A hand pipette's nose carries the disposable tip and houses the piston's seal. It must come off by spanner and stand steam at 121 °C for 20 minutes.

Heights from its lower end:
- Tip: socket 5.2 mm at the rim, narrowing 0.07 mm per mm; seats 7 mm deep at 17 N, and may be pressed on with 30 N.
- Ejector sleeve, sliding down 8 mm: 6 mm bore at 9 to 11 mm, then 7.8 mm inside, widening to 9.2 mm at 74 mm and 14.6 mm at 81 mm. It needs a 14.4 mm round guide from 86 to 97 mm.
- Piston: 4 mm; its end moves between 59.5 and 78.9 mm, open to the tip.
- O-ring 3.8 x 1.5 mm, from 80.3 mm. A bush presses it with up to 8 N. The bush is 6.45 mm across up to 84.5 mm, then widens from 7.6 mm at 85.5 mm to 7.9 mm at 95 mm, and from 9.6 mm at 96.5 mm to 10.1 mm at 121 mm.
- Body: face at 99.2 mm, internal thread M18 x 1, 9 mm deep. It sits in a 21.7 mm bore, which the cone's flange must clear.

50,000 a year.

Steam at 121 °C rules out ABS, so the cone is injection moulded in PVDF.

- **Tip fit:** the end is 4.75 mm across and widens 0.07 mm per mm, like the socket. At 7 mm the press is 4.75 + 0.49 - 5.20 = 0.04 mm. The taper comes from a one-piece cavity, as a parting line would leak. At 30 N the end carries 30 / 11.6 mm² = 2.6 MPa.
- **Air:** the passage is only 2.2 to 3.3 mm wide up to the piston's room, because a larger air cushion stretches more under the liquid's weight.
- **Seal:** a 6.65 mm bore leaves 1.33 mm for the 1.5 mm cord, a squeeze of 12%. The floor reaches to within 0.3 mm of the piston, so the ring cannot be pushed through.
- **Fixing:** an M18 x 1 thread, 7.5 mm long, pulls a 20.8 mm flange against the body. A hexagon 12 mm across flats takes the spanner.

The model, in build123d:

```python
"""Tip cone."""

from build123d import *

DRAFT = 0.6  # degrees
PISTON_D = 4
HANDLE_Z = 94
MOUTH_H = 2.6
BORE_R = 10.9
FOOT_Z = 45.5
HEAD_T = 2
TIP_D, TIP_TAPER, TIP_L = 4.75, 0.07, 11.5
CONE_THREAD_D = 18
CONE_THREAD_L = 7.5
SPANNER_AF = 12
BARREL_R, BARREL_Z, SPANNER_L = 7.2, HANDLE_Z - 8.5, 3.5  # the barrel guides the sleeve
FLANGE_Z, BASE_Z = MOUTH_H + 0.6, MOUTH_H + 2.6
SEAL_Z = 80.3
SEAL_D = 6.65
SEAT_H = 2.7
CHAMBER_R = 3.95
PASSAGE_L, CYLINDER_Z, CYLINDER_R = 27, 58.5, PISTON_D / 2 + 0.08
NECK_Z = 74
FLARE_Z = 81
RETURN_Z = 97.5
RETURN_SPRING = (0.6, 7, 25, 73, HANDLE_Z + FOOT_Z - HEAD_T - RETURN_Z)  # wire, outside diameter, active coils, free length, fitted length
CUP_R, CUP_WALL = RETURN_SPRING[1] / 2 + 0.2, 1.1


def half_section(*points):
    """A profile to be revolved, of corners (radius, height) or (radius, height, fillet)."""
    with BuildSketch(Plane.XZ) as profile:
        Polygon(*[point[:2] for point in points], align=None)
        for r, z, radius in (point for point in points if len(point) == 3):
            fillet(profile.vertices().sort_by_distance((r, z, 0))[0], radius)
    return profile.sketch


flange, thread, flats = HANDLE_Z + FLANGE_Z, HANDLE_Z + BASE_Z, BARREL_Z - SPANNER_L
top, ledge, r, hex_r, cup = thread + CONE_THREAD_L, SEAL_Z + SEAT_H, CONE_THREAD_D / 2, SPANNER_AF / 2, CUP_R + CUP_WALL + 0.2
with BuildPart() as cone:
    with BuildSketch(Plane.XY.offset(BARREL_Z).reverse()):
        RegularPolygon(hex_r, 6, major_radius=False)
    extrude(amount=SPANNER_L, taper=DRAFT)
    # Hexagon and barrel are chamfered, so that the sleeve rides up onto them
    revolve(half_section((0, flats), (hex_r - 0.4, flats), (hex_r + 0.5, flats + 1), (hex_r + 0.7, BARREL_Z), (0, BARREL_Z)), Axis.Z, mode=Mode.INTERSECT)
    revolve(half_section((0, 0), (TIP_D / 2, 0, 0.3), ((TIP_D + TIP_TAPER * TIP_L) / 2, TIP_L), (3.55, 16), (4.2, NECK_Z + 3, 3),
                         (hex_r - 0.6, FLARE_Z - 1), (hex_r - 0.4, flats), (hex_r - 0.3, BARREL_Z), (hex_r + 0.7, BARREL_Z), (BARREL_R - 0.12, BARREL_Z + 0.6),
                         (BARREL_R, flange), (BORE_R - 0.5, flange), (BORE_R - 0.5, thread), (r, thread), (r, top), (0, top)), Axis.Z)
    # Air passage, cylinder, seal seat and the bush's chamber
    revolve(half_section((0, 0), (1.4, 0), (1.12, PASSAGE_L), (1.35, PASSAGE_L + 1), (1.65, CYLINDER_Z - 1), (CYLINDER_R, CYLINDER_Z),
                         (CYLINDER_R + 0.19, SEAL_Z, 0.1), (SEAL_D / 2, SEAL_Z), (SEAL_D / 2, ledge), (CHAMBER_R, ledge + 1),
                         (CHAMBER_R + 0.1, RETURN_Z - 3.5), (cup, RETURN_Z - 2), (cup + 0.05, thread + 0.5), (r - 2, thread + 0.5, 1),
                         (r - 1.9, top), (0, top)), Axis.Z, mode=Mode.SUBTRACT)

result = cone.part
```
